The driven wheels of an indoor robot need a grip surface. The wheel's core is an aluminium disc, 109 mm in diameter and 32 mm wide, with its edges chamfered by 0.5 mm; take its axis and one side face as datum. The axle runs 62.5 mm above the floor, level with the other wheels' axles, so the finished wheel must be 125 mm across.

Each wheel bears 325 N and turns at up to 230 rpm. Peak torque is 18.5 N m, in both directions. It also turns on the spot, which scrubs the contact patch. Floors are smooth vinyl, often damp with disinfectant, with door sills and ramps. Nothing may creep round the core. We need two a robot, 600 a year.

Rubber cured straight onto the core cannot creep as a stretched-on ring could. I use nitrile rubber, moulded with the finished disc standing in the mould. The disc's rim must first be blasted and coated with a bonding agent for nitrile, which doesn't hold reliably to untreated aluminium. The peak torque puts 340 N on a bond of 10,600 mm², which is only 0.03 MPa.

The rubber is 8 mm thick at the middle. It is 31 mm wide, 0.5 mm short of the disc at each side. It ends where the disc's chamfers begin, so the mould can seal on their bare metal with matching cones.

The surface is crowned: 125 mm across in the middle and 124 mm toward the edges. The mould halves part on that crown, so both draw freely. The crown also keeps the load near the middle when the wheel turns on the spot. Both shoulders are rounded by 3 mm.

The model, in build123d:

```python
"""Tread."""

from build123d import *

WHEEL_D = 125
WHEEL_W = 32
HUB_D = 109


def rounded(corners):
    """A face through corners (u, v) or (u, v, radius)."""
    face = Face(Wire.make_polygon([c[:2] for c in corners]))
    for u, v, *radius in corners:
        if radius and radius[0]:
            face = face.fillet_2d(radius[0], [face.vertices().sort_by_distance((u, v, 0))[0]])
    return face if face.normal_at().Z > 0 else -face


def half_section(*corners):
    """The section (r, z) of a round piece, to revolve about z."""
    return Plane.XZ * rounded(corners)


with BuildPart() as tread:
    revolve(half_section((HUB_D / 2, 0.5), (WHEEL_D / 2 - 0.5, 0.5, 3), (WHEEL_D / 2, WHEEL_W / 2), (WHEEL_D / 2 - 0.5, WHEEL_W - 0.5, 3), (HUB_D / 2, WHEEL_W - 0.5)))

result = tread.part
```
